Current from a robot's cell, 1.5 A at most, has to pass from the cell's end to a circuit board through this part. The cell's axis lies 8.4 mm above the board. A tubular rivet, 3 mm in diameter with a 4.5 mm head, clamps the part to a plastic wall on that axis. Directly below, the board is 1.6 mm thick and has a 1.2 mm plated hole for soldering. At the minus end a spring 5.8 mm across is soldered to the part's face; at the plus end the cell bears on the rivet's head. Each robot uses one at either end, which makes 20,000 a year, indoors.

The hole lies straight below the rivet, so the part can stay flat: one blank with no bend, the same at both ends. It is stamped from 0.3 mm brass C260 strip, which conducts well and is stiff enough to push into the board. Nickel plating keeps the surface clean and takes solder.

A 6 mm disc gives the 5.8 mm spring a full seat. Its 3.1 mm hole passes the rivet, whose head covers 0.7 mm of brass all round.

The leg is 1 mm wide and ends 11.2 mm below the rivet's centre, so 1.2 mm shows under the board for the joint. Its diagonal of 1.04 mm enters the 1.2 mm hole. About 8.2 mm of leg has a resistance of 0.062 × 0.0082 / 0.3 = 1.7 mΩ, which loses 4 mW at 1.5 A. Where leg and disc meet, 0.5 mm fillets ease the corner.

The part in CadQuery (millimetres):

```python
"""Cell contact. Flat, with the rivet hole at the origin and the solder leg along -y."""

import cadquery as cq

CELL_D = 14
HOLDER_FLOOR = 1.4
CELL_Z = HOLDER_FLOOR + CELL_D / 2
RIVET_HOLE = 3.1
CONTACT_D = 6
CONTACT_T = 0.3
CONTACT_LEG = 1
TAIL = 2.8

leg = (
    cq.Workplane("XY")
    .center(0, -(CELL_Z + TAIL) / 2)
    .slot2D(CELL_Z + TAIL, CONTACT_LEG, 90)
    .extrude(CONTACT_T)
)

contact = (
    cq.Workplane("XY")
    .circle(CONTACT_D / 2)
    .extrude(CONTACT_T)
    .union(leg)
    .edges("|Z")
    .edges(
        cq.selectors.BoxSelector(
            (-CONTACT_LEG, -CONTACT_D / 2, -CONTACT_T),
            (CONTACT_LEG, 0, 2 * CONTACT_T),
        )
    )
    .fillet(0.5)
    .faces(">Z")
    .workplane(origin=(0, 0, 0))
    .hole(RIVET_HOLE)
)

result = contact
```
